- Carries three electronic units in a robot's closed equipment box, so they can be wired on the bench and lifted in together.
- Datum: the tray's centre.
- It stands on four rubber mounts, 15 mm high with M4 threads, at (±95, ±96) mm.
- Large unit: 150 × 110 mm, centre (0, −42), screw ears at (±81, −77) and (±81, −7).
- Two small units: 76 × 60 mm, centres (±53, 52), ears at x = ±9 and ±97, y = 52.
- Ears are 4 mm thick, held by M4 × 8 screws from above.
- Units weigh up to 1.3 kg together; allow 10 g jolts. They shed heat through their undersides too.
- Room: 225 × 225 mm. Dry.
- 40 a year.

The screws decide the thickness. An M4 × 8 screw leaves 4 mm below a 4 mm ear, so a 4 mm plate uses all of it and gives a full diameter of thread. That saves eight nuts a tray that nobody could reach once it is fitted.

I cut a 210 × 210 mm blank from 5052 on the laser and tap it; there are no bends. The load is small: the units' 1.3 kg and the tray's own 0.3 kg at 10 g are 157 N, or 39 N at each mount on average.

Under each unit I open a window so air reaches its base: 130 × 88 mm under the large one and 56 × 38 mm under the small ones. A 31 mm web stays between the rows, and 14 mm from the large window's edge to its screw holes. The mounts' four holes are 4.5 mm clearance, since their screws go down into the rubber mounts. The aluminium stays bare.

The model, in OpenSCAD:

```openscad
// Electronics tray.

$fn = 96;

TRAY_T = 4;
TRAY = 210;
TRAY_MOUNTS = [for (x = [-95, 95], y = [-96, 96]) [x, y]];
BIG_CASE = [150, 110, 48];
BIG_CASE_AT = [0, -42];
SMALL_CASE = [76, 60, 28];
SMALL_CASE_AT = [[-53, 52], [53, 52]];
EAR = 6;
CLEAR_M4 = 4.5;
eps = 0.01;

function corners_of(w, h) = [for (x = [-1, 1], y = [-1, 1]) [x * w / 2, y * h / 2]];

function about(centres, points) = [for (c = centres, p = points) c + p];

// Screw holes of a bought case.
function ears_of(size) =
    size[1] > 80
        ? corners_of(size[0] + 2 * EAR, size[1] - 40)
        : [[-size[0] / 2 - EAR, 0], [size[0] / 2 + EAR, 0]];

CASE_SCREWS = concat(
    about([BIG_CASE_AT], ears_of(BIG_CASE)),
    about(SMALL_CASE_AT, ears_of(SMALL_CASE))
);

module pane(w, h, r) {
    offset(r = r)
        square([w - 2 * r, h - 2 * r], center = true);
}

module holes(d, points) {
    for (p = points)
        translate([p[0], p[1], -eps])
            cylinder(d = d, h = TRAY_T + 2 * eps);
}

module window(size, places) {
    for (p = places)
        translate([p[0], p[1], -eps])
            linear_extrude(TRAY_T + 2 * eps)
                pane(size[0] - 20, size[1] - 22, 8);
}

difference() {
    linear_extrude(TRAY_T)
        pane(TRAY, TRAY, 4);
    holes(CLEAR_M4, TRAY_MOUNTS);
    holes(4, CASE_SCREWS);
    // air reaches the cases from below
    window(BIG_CASE, [BIG_CASE_AT]);
    window(SMALL_CASE, SMALL_CASE_AT);
}
```
